In a satellite's reaction wheel, two angular-contact bearings sit on a 15 mm shaft, 10 mm apart. This ring keeps their inner rings at that distance, and a second one stands between the upper bearing and the flywheel, also 10 mm away. All dimensions run from the shaft's axis: the inner rings' faces reach 20.4 mm in diameter, and the still parts around have a 28 mm bore. A nut clamps the stack with about 3 kN. The bearings are matched for a light preload of 30 N, which is right only if this ring is exactly as long as its mate between the outer rings. Three wheels a year take six.

Length is the only dimension that matters closely: a few micrometres of difference from the outer ring's spacer would change the 30 N preload. So the ring is turned and bored from bar, and then ground to 10 mm together with its mate.

The outside is 19.5 mm, inside the 20.4 mm of the bearing's inner ring, so it can't touch cage or seal, and it turns more than 4 mm clear of the parts around it. The bore of 15.1 mm slides over the shaft without locating on it; the bearings do that.

Between these diameters there are 120 mm² of metal. The nut's 3 kN gives 25 MPa, little enough for the length to hold. Stainless steel 304 needs no coating, which would spoil the ground faces.

CAD program (CadQuery, mm):

```python
"""Inner spacer."""

import cadquery as cq

BEARING_BORE = 15
SPACER_L = 10
SHAFT_NECK_D = 19.5


def annulus(outer, inner, height):
    return cq.Workplane("XY").circle(outer / 2).circle(inner / 2).extrude(height)


INNER_SPACER = (SHAFT_NECK_D, BEARING_BORE + 0.1, SPACER_L)

result = annulus(*INNER_SPACER)
```
